The rover's rear suspension beam is milled as a trough, 80 mm high and 53 mm deep, and a caught wheel twists each half of it with 260 N m. An open trough is far too soft for that, so this cover has to work as its fourth wall. It also shuts in a servo board.

Measure from the pivot axis, x along the beam and y across it. The pocket runs from x = 104 to 380 and to y = ±34, with a rim 6 mm wide above and below; the beam ends at x = 400. The pocket's two corners toward the pivot are rounded with a radius of 25 mm, which leaves solid metal in them. Toward the pivot, a 12 mm pin stands up to x = 95.5. A fixed block passes 17 mm in front of the beam's face, out to x = 104, so everything, heads included, must stay below it.

Sand and dust outside. The board is reached perhaps once a season. One cover for each half, four a year.

As a fourth wall, the cover must pass shear along its seams. The closed section encloses about 74 × 53 mm, so the flow is 260,000 / (2 × 3,922) = 33 N/mm. A foam gasket would let the cover slide, so it lies metal to metal, on flange sealant against dust.

It is a 3 mm plate of 6061, 302 × 80 mm, from x = 98 to 400. Thirty M3 screws hold it, 22 mm apart along the rims, where each has 33 × 22 = 730 N to pass on. Friction and sealant share that with four 6 mm dowels near the corners, which stop slip if the clamping fades. The dowel holes are reamed through cover and beam together, so each cover stays with its half.

The outline is laser cut. The screw holes are drilled, as their edges lie only 1.3 mm from the plate's. With 3 mm heads the cover stands 6 mm high, well under the block.

The model, in build123d:

```python
"""Rear cover. The fourth wall of each half of the rear beam: dowelled and screwed down metal to metal, on anaerobic flange sealant."""

from build123d import *

SLIP = 0.02
RIM = 6
REAR_HALF, REAR_H, REAR_POCKET = 400, 80, (104, 380)
REAR_COVER_T = 3
REAR_COVER_PITCH = 22
REAR_DOWEL_X = (107, 391)
REAR_DOWEL_Y = 31
CLEAR = {3: 3.4, 4: 4.5, 5: 5.5, 6: 6.6}


def mirrored(half):
    """A whole outline from the corners of its right half."""
    return half + [(-x, *rest) for x, *rest in half[::-1]]


def both_sides(half):
    """A whole outline from the corners of its upper half."""
    return half + [(x, -y, *rest) for x, y, *rest in half[::-1]]


def holes(points, d):
    """Round holes in a sketch."""
    with Locations(*points):
        Circle(d / 2, mode=Mode.SUBTRACT)


REAR_COVER_SCREWS = mirrored(both_sides([(REAR_POCKET[0] - RIM / 2, 8), *[(sum(REAR_DOWEL_X) / 2 + k * REAR_COVER_PITCH, (REAR_H - RIM) / 2) for k in range(-6, 7)], (REAR_POCKET[1] + RIM, 12)]))
REAR_COVER_DOWELS = mirrored(both_sides([(x, REAR_DOWEL_Y) for x in REAR_DOWEL_X]))

near = REAR_POCKET[0] - RIM
with BuildPart() as cover:
    with BuildSketch():
        with Locations(((REAR_HALF + near) / 2, 0)):
            RectangleRounded(REAR_HALF - near, REAR_H, 2)
        holes([p for p in REAR_COVER_SCREWS if p[0] > 0], CLEAR[3])
        holes([p for p in REAR_COVER_DOWELS if p[0] > 0], 6 + SLIP)
    extrude(amount=REAR_COVER_T)

result = cover.part
```
